- Closes the battery bay in the underside of a floor robot, and carries the 35 g cell that lies on it.
- Datum: the bay's centre at the underside; y along the bay, z up into the robot.
- Opening: 30 x 74 mm, corners 1 mm, with a ledge 0.8 mm wide at z 1.4.
- At the rear it runs out into a round-ended tab 9.4 mm wide, reaching y −47.2. An M2.5 screw enters a fixed nut there at y −42.5.
- At the front, a notch 12 mm wide ends at y 38.2. Behind it the housing wall is 1.6 mm thick, with free room up to z 3.8.
- Apart from the screw's head, it must lie flush with the underside. It opens with one screwdriver.
- Damp floors, light knocks. 200,000 a year.

With one screw at the rear, the front needs a hold of its own. A tongue 11.5 mm wide steps up through the notch and lies over the housing wall. It reaches y 40, which gives 1.8 mm of overlap, and clears the 1.6 mm wall by 0.1 mm. The cover goes in tilted, tongue first, then swings shut.

The plate is 1.4 mm thick, so on the ledge it lies flush. It follows the opening with 0.25 mm of play all round, including the screw's tab. The screw hole is 2.9 mm, to allow for that play.

The cell's 0.35 N needs no ribs, so the inside stays flat.

ABS stands damp and knocks, and injection moulding forms plate and tongue together. The mould's parting face steps up under the tongue, so no slide is needed.

The model, in build123d:

```python
"""Battery cover. Here z counts from the floor, so the brief's z 0, the underside, lies at z = 6."""

import math
from build123d import *

CUT = Mode.SUBTRACT
WALL = 1.6
DRAFT = 0.6
Z_UNDER = 6
Z_FLOOR = Z_UNDER + WALL
BAY_SIZE = (30, 74)
COVER_T = 1.4
BAY_SCREW_Y = -42.5
TONGUE_W = 12


def lean(height, angle=DRAFT):
    return abs(height) * math.tan(math.radians(angle))


def drafted(plan, z0, z1, angle=DRAFT):
    """The plan at z0, drawn to z1 and narrowing on the way."""
    way = (0, 0, math.copysign(1, z1 - z0))
    with BuildPart() as body:
        extrude(plan.moved(Pos(0, 0, z0)), amount=abs(z1 - z0), dir=way)
        if angle:
            draft(body.faces() - body.faces().filter_by(Axis.Z), Plane((0, 0, z0), z_dir=way), angle)
    return body.part


def turned(*outline):
    """An outline of (r, z) turned about z."""
    with BuildPart() as body:
        with BuildSketch(Plane.XZ):
            Polygon(*outline, align=None)
        revolve(axis=Axis.Z)
    return body.part


def post(d, z0, z1, angle=DRAFT):
    """A post or core pin, d across at z0 and narrowing toward z1."""
    return turned((0, z0), (d / 2, z0), (d / 2 - lean(z1 - z0, angle), z1), (0, z1))


def rod(d, z0, z1):
    return post(d, z0, z1, 0)


def block(xs, ys, z0, z1, angle=0, corner=0):
    with BuildSketch() as plan:
        with Locations((sum(xs) / 2, sum(ys) / 2)):
            Rectangle(abs(xs[1] - xs[0]), abs(ys[1] - ys[0]))
        if corner:
            fillet(plan.vertices(), corner)
    return drafted(plan.sketch, z0, z1, angle)


def span(width, middle=0):
    return middle - width / 2, middle + width / 2


def bay_mouth(grow):
    """The battery cover's outline, with its screw tab and the root of its tongue."""
    with BuildSketch() as plan:
        RectangleRounded(BAY_SIZE[0] + 2 * grow, BAY_SIZE[1] + 2 * grow, 1 + grow)
        with Locations((0, BAY_SCREW_Y + 4)):
            SlotCenterToCenter(8, 9.4 + 2 * grow, rotation=90)
        with Locations((0, BAY_SIZE[1] / 2)):
            Rectangle(TONGUE_W + 2 * grow, 2.4 + 2 * grow)
    return plan.sketch


front, top = BAY_SIZE[1] / 2, Z_UNDER + COVER_T
with BuildPart() as cover:
    add(drafted(bay_mouth(-0.25), Z_UNDER, top, 0))
    add(block(span(TONGUE_W - 0.5), (front - 0.6, front + 0.95), top, Z_FLOOR + 0.1))
    add(block(span(TONGUE_W - 0.5), (front - 0.6, front + 3), Z_FLOOR + 0.1, Z_FLOOR + 1.3))
    with Locations((0, BAY_SCREW_Y)):
        add(rod(2.9, Z_UNDER, top), mode=CUT)

result = cover.part
```
